Job: close the top of a lifting column and guide the post that sets the head's working height. Quantity: 1,500 a year.

Measure from the column's centre at the top edge of its shell; x right, y back, z up. The shell is 94 x 110 mm, its corners cut off 5 mm along each side and the edges this leaves rounded to a 2 mm radius, with M4 threads at (±39, ±47).

The post is 32 x 24 mm with 4 mm corner radii, centred at y = -26. It slides by hand over 100 mm and must not rattle. The head on it pulls with up to 5 N m forward and 7 N m to the left. An M8 hand screw, 80 mm long, clamps it from behind at z = 7.5; its tip enters a groove 3 mm deep in the post.

A gas spring with an M6 end, 7 mm long, pushes up from below with 72 N at (-24, 38).

Keep out of two spaces: below the edge from y = -5 backwards, where a yoke and its bumpers sit, and above z = 30, where the head comes down.

The post's fit matters most, so the cap is milled from aluminium plate. The opening leaves 0.15 mm on each side of the post, and its rounded corners let an 8 mm cutter through.

The deck is 15 mm thick, and a collar round the post reaches 15 mm further down. Over 30 mm the loose post can rock by 0.3 / 30, or 0.6 degrees; the deck alone would allow 1.1. A moment of 7 N m then presses with 7,000 / 30 = 230 N at each end. The collar ends at y = -7, 4 mm in front of the yoke.

The clamp screw runs through the middle of the deck. Most of its way is an 8.5 mm clearance hole, and only the last 23 mm before the post are threaded, so the screw is guided close to its tip.

The gas spring screws into a blind M6 thread, so the top stays closed there. Four counterbored holes take the shell's screws. The cap is anodised dark.

The part in CadQuery (millimetres):

```python
"""Column cap."""

import cadquery as cq

SIDES = (-1, 1)
COLUMN_W = 94
COLUMN_D = 110
COLUMN_CORNER = 5
CAP_T = 15
COLLAR = (46, 38, 15)
PORTS = [(a * 39, b * 47) for a in SIDES for b in SIDES]
STRUT = (-24, 38)
POST_W = 32
POST_D = 24
POST_R = 4
POST_Y = -26
POST_PLAY = 0.15


def column_plan():
    return (
        cq.Workplane("XY")
        .rect(COLUMN_W, COLUMN_D)
        .extrude(CAP_T)
        .edges("|Z")
        .chamfer(COLUMN_CORNER)
        .edges("|Z")
        .fillet(2)
    )


def post_way():
    return (
        cq.Workplane("XY", origin=(0, POST_Y, 0))
        .rect(POST_W + 2 * POST_PLAY, POST_D + 2 * POST_PLAY)
        .extrude(2 * CAP_T, both=True)
        .edges("|Z")
        .fillet(POST_R + POST_PLAY)
    )


def bore(plane, at, d, depth):
    return cq.Workplane(plane, origin=at).circle(d / 2).extrude(depth)


collar = (
    cq.Workplane("XY", origin=(0, POST_Y, 0))
    .rect(*COLLAR[:2])
    .extrude(-COLLAR[2])
    .edges("|Z")
    .fillet(8)
)

cap = (
    column_plan()
    .faces(">Z")
    .workplane(origin=(0, 0, CAP_T))
    .pushPoints(PORTS)
    .cboreHole(4.5, 7.5, 3)
    .union(collar)
    .cut(post_way())
)

# threads at their major diameter
# M6 for the strut, from below
cap = cap.cut(bore("XY", (*STRUT, 0), 5, 12)).cut(bore("XY", (*STRUT, 0), 6, 8))

# M8 clamping screw, from the back edge into the post's way
cap = cap.cut(bore("XZ", (0, COLUMN_D / 2, CAP_T / 2), 8.5, 46)).cut(
    bore("XZ", (0, 10, CAP_T / 2), 8, 28)
)

result = cap
```
